- Covers the drive belt on top of a measuring machine's beam. Datum: the beam's lower front edge; x to the right from the middle of the table's insert grid, y to the rear, z up.
- Beam: 110 mm deep, 170 mm high, with a rebate 3.5 mm deep in its front from z 124 up.
- Four posts, 60 mm wide and 15 mm deep, stand on the beam, centred at y 13.5, 360 mm apart from x -665 to 415, tops at z 240. Each has two M4 threads in its top, 40 mm apart along x.
- A carriage arm reaches in from behind at z 189 to 204 and sweeps nearly the whole length. What it carries for the belt reaches up to z 238 and back to y 104. The belt runs at y 38 to 72, z 214 to 230, and its drive is limited to a push of 140 N.
- A carriage plate passes above at z 251.
- End hoods leave 1155 mm open, from x -700 to 455, and should overlap the cover. Their undersides are at z 243.5.
- Load: its own weight and a resting hand.
- 60 a year.

The arm sweeps under the rear edge, so the cover can only be held along its front. It is one folded channel of 3 mm 5052 aluminium, 1177 mm long, which tucks about 10 mm under each hood.

The top lies at z 240 to 243. That leaves 2 mm over the belt clamp and 8 mm under the carriage plate. The front skirt drops into the rebate and ends flush with the stone. The rear skirt comes down to z 207, which screens the belt from behind and stays 3 mm above the arm. It doesn't keep a hand out: the slot that the arm needs below it is 37 mm high, and the belt runs 38 mm inside. There a hand relies on the drive's limit of 140 N, so that limit must be checked on each machine, and the slot marked with a hand warning. Both folds also stiffen the top, which overhangs its posts by almost 90 mm.

Eight M4 screws hold it, two in each post. Laser cutting and two bends need no tooling. The blank is too long for a small deburring drum, so its edges are brushed before bending and coating.

The part in CadQuery (millimetres):

```python
"""Beam cover. Its rear skirt screens the belt from behind; the carriage's arm reaches in below it."""

import cadquery as cq

BOTH = (-1, 1)
CLEARANCE = {3: 3.4, 4: 4.5, 5: 5.5, 6: 6.6, 8: 9, 10: 11}
EDGE_BREAK = 0.3
BEAM_D = 110
BEAM_H = 170
SEAM_Z, BEAM_COVER_X, BEAM_COVER_T = 125, (-712, 465), 3
COVER_POST, COVER_POST_X = (60, 15, 70), range(-665, 416, 360)
BEAM_SKIRT_Z = 207

top = BEAM_H + COVER_POST[2] + BEAM_COVER_T
post_y = 2 * BEAM_COVER_T + COVER_POST[1] / 2
screw_points = [(x + way * 20, post_y) for x in COVER_POST_X for way in BOTH]

# The bent sheet, with its inner radius equal to its thickness
cover = (
    cq.Workplane("YZ", origin=(BEAM_COVER_X[0], 0, 0))
    .polyline([
        (BEAM_D, BEAM_SKIRT_Z),
        (BEAM_D, top),
        (0, top),
        (0, SEAM_Z),
        (BEAM_COVER_T, SEAM_Z),
        (BEAM_COVER_T, top - BEAM_COVER_T),
        (BEAM_D - BEAM_COVER_T, top - BEAM_COVER_T),
        (BEAM_D - BEAM_COVER_T, BEAM_SKIRT_Z),
    ])
    .close()
    .extrude(BEAM_COVER_X[1] - BEAM_COVER_X[0])
)
cover = cover.edges("|X").edges(">>Z[-2]").fillet(BEAM_COVER_T)
cover = cover.edges("|X").edges(">Z").fillet(2 * BEAM_COVER_T)

# Clearance holes for the M4 button heads into the cover posts
cover = cover.cut(
    cq.Workplane("XY", origin=(0, 0, top))
    .pushPoints(screw_points)
    .circle(CLEARANCE[4] / 2)
    .extrude(-BEAM_COVER_T)
)

# Outline and cut-outs of a sheet too large to tumble are brushed on both sides;
# the brush's round is a chamfer here, left out at round holes.
cover = (
    cover.edges()
    .filter(
        lambda e: abs(e.Length() - BEAM_COVER_T) > 0.01
        and (e.BoundingBox().xlen < 1 or e.Center().z < BEAM_SKIRT_Z + 0.01)
    )
    .chamfer(EDGE_BREAK)
)

result = cover
```
